On a laser cutting head's height slide, rails and ball screw lie in an open trough that sparks and dust must not enter. From the slide's middle, the body's front face is 104 mm wide and runs from 115 below to 130 above, with M3 threads at 40 to each side, 110 below and 120 above. A saddle of 88.4 × 48 mm comes out through the front and travels 15 mm each way, 18 to its buffers and up to 22 with them squeezed. The plate that it carries passes 4 mm in front of the body, and a felt on that plate rubs on this part. 300 slides are made a year.

Everything must fit in 4 mm: this part, the screw heads and the felt's gap. Sheet of 1.5 mm with 1.65 mm button heads takes 3.15, so the moving plate clears the screws by 0.85.

The sheet has the body's outline, 104 × 245 mm, and one window of 90 × 92. Its height is the saddle's 48 plus 22 each way, so the buffers stop the saddle and not the sheet's edge. At the sides the saddle has 0.8 mm. Strips 7 mm wide remain there, and the felt runs on them.

Steel stands sparks and gives the felt a smooth, hard track. It is laser cut flat and blackened, since a thick paint would rub off. Four 3.4 mm holes take the M3.

CAD program (build123d, mm):

```python
"""Slide cover."""

import math
from typing import NamedTuple
from build123d import *

CLEARANCE = {3: 3.4, 4: 4.5, 5: 5.5, 6: 6.6, 8: 9, 10: 11, 12: 13.5}
BEND_K = 0.38
SLIDE_BOX = (-52, -115, 52, 130)
SLIDE_FRONT = 76
SLIDE_COVER_SHEET = 1.5
SLIDE_WINDOW = (90, 92)
PLANES = {"X": Plane.YZ, "Y": Plane.XZ, "Z": Plane.XY}
CENTRE = (0, 0)


def plane(axis, at):
    """The plane across an axis; its sketch coordinates are (y, z), (x, z) or (x, y)."""
    return PLANES[axis].offset(-at if axis == "Y" else at)


def grid(us, vs):
    return [(u, v) for u in us for v in vs]


def box_about(centre, size):
    return (centre[0] - size[0] / 2, centre[1] - size[1] / 2, centre[0] + size[0] / 2, centre[1] + size[1] / 2)


def outline(points, radius=0):
    """A polygon; radius rounds all its corners, or each by its own."""
    radii = radius if isinstance(radius, (list, tuple)) else [radius] * len(points)
    area = sum(a[0] * b[1] - a[1] * b[0] for a, b in zip(points, [*points[1:], points[0]]))
    with BuildSketch() as sketch:
        Polygon(*(points if area > 0 else points[::-1]), align=None)
        for point, r in zip(points, radii):
            if r:
                fillet(sketch.vertices().sort_by_distance(point)[0], r)
    return sketch.sketch


def oblong(box, radius=0):
    u0, v0, u1, v1 = box
    return outline([(u0, v0), (u1, v0), (u1, v1), (u0, v1)], radius)


class Sheet(NamedTuple):
    """A laser-cut blank with its bends, outermost first; place is where the blank's underside lies in the piece."""

    blank: Sketch
    thick: float
    place: Plane
    bends: tuple = ()

    def fold(self):
        with BuildPart(mode=Mode.PRIVATE) as flat:
            extrude(self.blank, amount=self.thick, dir=(0, 0, 1))
        body = flat.part
        for bend in self.bends:
            along = (Vector(bend.end) - Vector(bend.start)).normalized()
            across, used = Vector(0, 0, 1).cross(along), allowance(bend.angle, self.thick)
            start, end = (Plane(Vector(bend.start) + across * s * used / 2, z_dir=across) for s in (-1, 1))
            hinge = Axis(start.origin + Vector(0, 0, 2 * self.thick if bend.angle > 0 else -self.thick), along if bend.angle > 0 else -along)
            stays, flap = body.split(start, Keep.BOTTOM), body.split(end, Keep.TOP)
            knee = Solid.revolve(stays.faces().filter_by(start).sort_by(Axis(start.origin, across))[-1], abs(bend.angle), hinge)
            body = stays.fuse(knee, flap.translate(across * -used).rotate(hinge, abs(bend.angle))).clean()
        add(self.place * body)


def allowance(angle, thick):
    """Length of a bend whose inner radius is one thickness."""
    return math.radians(abs(angle)) * thick * (1 + BEND_K)


def pierced(shape, *holes):
    """A blank less round holes (d, points) and other cut-outs."""
    with BuildSketch() as sketch:
        add(shape)
        for hole in holes:
            if isinstance(hole, tuple):
                with Locations(*hole[1]):
                    Circle(hole[0] / 2, mode=Mode.SUBTRACT)
            else:
                add(hole, mode=Mode.SUBTRACT)
    return sketch.sketch


SLIDE_COVER_POINTS = grid((-40, 40), (SLIDE_BOX[1] + 5, SLIDE_BOX[3] - 10))


def slide_cover():
    """Closes the slide's room but for the window that the saddle moves in."""
    return Sheet(pierced(oblong(SLIDE_BOX, 3), oblong(box_about(CENTRE, SLIDE_WINDOW), 1), (CLEARANCE[3], SLIDE_COVER_POINTS)), SLIDE_COVER_SHEET, plane("X", SLIDE_FRONT))


with BuildPart() as cover:
    slide_cover().fold()

result = cover.part
```
